Two cable runs climb behind a robot's turret and must be held clear of its back. The turret offers two M5 threads in that back face, on one vertical line, at y = -27 and y = +42. z points away from the face.

A clamp for the 35 mm conduit needs an M6 hole at y = -47, z = 71, and holds the conduit's axis at z = 90. A clamp for a 16 mm branch needs an M5 hole at y = 15, z = 85. Both lie against a plane square to the turret's back, 15 to 20 mm to one side of the thread line, and have nuts behind. The conduit swings with the arm and can pull with 50 N. The part is seen from behind the stand. Fifty a year are needed, and a hex key must reach the M5 screws from straight behind.

The clamps want a plane square to the turret, so this is an angle with a short foot and a tall wall. Laser-cut stainless 304, 3.04 mm thick, with a single bend, costs no tooling and needs no paint.

The wall's clamp face is 18 mm from the screw line. The bend begins 11 mm from that line, so the 8.5 mm screw heads sit on flat metal and the key goes straight in.

The wall is 110 wide and 100 high, which leaves 12 mm above the branch clamp's hole and nearly 5 beside the conduit's. Its free corners are rounded to 8.

A 50 N pull on the conduit, 90 mm up, bends the foot at the screw line, where 99 mm of metal remains: 50 × 90 / (99 × 3.04²/6) = 30 MPa. Thinner sheet would carry that, but this thickness makes the tall wall stiffer.

CAD program (CadQuery, mm):

```python
"""Turret bracket."""

import cadquery as cq

CLEARANCE = {2.5: 2.9, 3: 3.4, 4: 4.5, 5: 5.5, 6: 6.6, 8: 9, 10: 11}
THICK_PLATE = 3.04
TURRET_BRACKET_SCREWS = [(0, 27), (0, -42)]


def mirrored(points):
    return [(x, -y) for x, y in points]


BRACKET_BEND, BRACKET_NOSE, BRACKET_CORNER = 4, 9, 8
MAIN_CLIP_AT = (-47, 71)
J2_CLIP_AT = (15, 85)
long, wide, high = 15, 110, 100

t, r = THICK_PLATE, BRACKET_BEND

# The bent plate, seen from the side
part = (
    cq.Workplane("XZ")
    .moveTo(-BRACKET_NOSE, 0)
    .lineTo(long - r, 0)
    .tangentArcPoint((long + t, t + r), relative=False)
    .lineTo(long + t, high)
    .lineTo(long, high)
    .lineTo(long, t + r)
    .tangentArcPoint((long - r, t), relative=False)
    .lineTo(-BRACKET_NOSE, t)
    .close()
    .extrude(wide / 2, both=True)
)

# Round corners of the foot and the wall
part = part.edges("|Z and <X").fillet(BRACKET_NOSE)
part = part.edges("|X and >Z").fillet(BRACKET_CORNER)

# Screw holes in the foot
part = (
    part.copyWorkplane(cq.Workplane("XY"))
    .pushPoints(mirrored(TURRET_BRACKET_SCREWS))
    .circle(CLEARANCE[5] / 2)
    .cutBlind(t)
)

# Clip holes in the wall
for point, d in [(MAIN_CLIP_AT, CLEARANCE[6]), (J2_CLIP_AT, CLEARANCE[5])]:
    part = (
        part.copyWorkplane(cq.Workplane("YZ", origin=(long, 0, 0)))
        .pushPoints([point])
        .circle(d / 2)
        .cutBlind(t)
    )

result = part
```
